Please design the short bar that links a landing leg to a corner of a drone's welded battery cage.

The corner is an upright 24 mm round. The leg is a 25 mm tube, 183.7 mm away between axes. The bar lies level and meets both axes squarely. Seen along the bar from the corner, the leg leans 12° from upright, with its foot to the left.

Two struts will be cut to fit your bar and welded on: a 16 mm brace whose axis crosses yours 24 mm from the leg's, rising to the cage's post, and a 12 mm knee at 92 mm, going down to the leg 115 mm below.

In a 4 g landing half of the leg's force, 1.1 kN, pushes the leg's end of the bar up. The cage is weldable aluminium and is coated after welding. We need 240 a year.

A weldable tube is the obvious stock, so I use 6061, 20 mm across with a 3 mm wall. The brace takes the landing force 24 mm from the leg's axis: 1.1 kN × 24 mm = 26 N m, which on this section is 44 MPa. That leaves room for the softening beside the welds.

Each end is notched to sit round its neighbour, 0.25 mm larger in diameter, so the weld has a close gap all round. The two notches are turned 12° to each other, because the leg leans and the corner doesn't. I trim the thin ears of each notch flat, since a feather edge would burn away in the arc. The bar ends up about 167 mm long.

Both ends are closed by welding, so a 3 mm hole in the underside, 120 mm from the leg's axis, lets the hot gas out. Halfway along, the plain place for it, it would lie 92 mm from that axis, under the edge of the knee, whose weld would close it. Welding the knee last wouldn't help, since the trapped gas would then blow through that very weld. At 120 mm the hole is clear of the knee and its weld.

The part in FreeCAD (millimetres):

```python
"""Ring left. It is built along z, from the corner's axis at z = 0 to the leg's; +x is its upper side."""

import math
import FreeCAD as App
import Part
from FreeCAD import Vector

ARM_COUNT = 8
ARM_ANGLE = 360 / ARM_COUNT
CAGE_R = 480
CAGE_HALF = CAGE_R * math.sin(math.radians(ARM_ANGLE / 2))
RING_TUBE = (20, 3)
LEG_TUBE = (25, 3)
NOTCH_PLAY, NOTCH_LAND, WELD_VENT = 0.25, 0.8, 3
VENT_AT = 120  # from the leg's axis, clear of the knee and its weld
NODE_D = 24
LEG_SPLAY = 12


def sin(angle):
    return math.sin(math.radians(angle))


def cos(angle):
    return math.cos(math.radians(angle))


def notch_land(host):
    """The distance from the host's axis to the plane that trims the notch's ears."""
    return math.sqrt(((host + NOTCH_PLAY) / 2) ** 2 - (RING_TUBE[0] / 2 - NOTCH_LAND) ** 2)


def notch_cutter(z, host, angle):
    """A cylinder across the tube at height z; angle is its axis's turn from +x towards +y."""
    notch = host + NOTCH_PLAY
    axis = Vector(cos(angle), sin(angle), 0)
    across = Vector(-sin(angle), cos(angle), 0)
    cutter = Part.makeCylinder(notch / 2, 8 * notch)
    cutter.Placement = App.Placement(
        Vector(0, 0, z) - axis * (4 * notch),
        App.Rotation(across, Vector(0, 0, 1), axis, "ZXY"),
    )
    return cutter


def make_ring_left():
    diameter, wall = RING_TUBE
    length = CAGE_HALF
    bottom = notch_land(NODE_D)
    top = length - notch_land(LEG_TUBE[0])

    base = Vector(0, 0, bottom)
    tube = Part.makeCylinder(diameter / 2, top - bottom, base)
    tube = tube.cut(Part.makeCylinder(diameter / 2 - wall, top - bottom, base))

    tube = tube.cut(notch_cutter(0, NODE_D, 0))
    tube = tube.cut(notch_cutter(length, LEG_TUBE[0], LEG_SPLAY))

    vent = Part.makeCylinder(WELD_VENT / 2, diameter, Vector(-diameter, 0, length - VENT_AT), Vector(1, 0, 0))
    return tube.cut(vent)


result = make_ring_left()
Part.show(result)
```
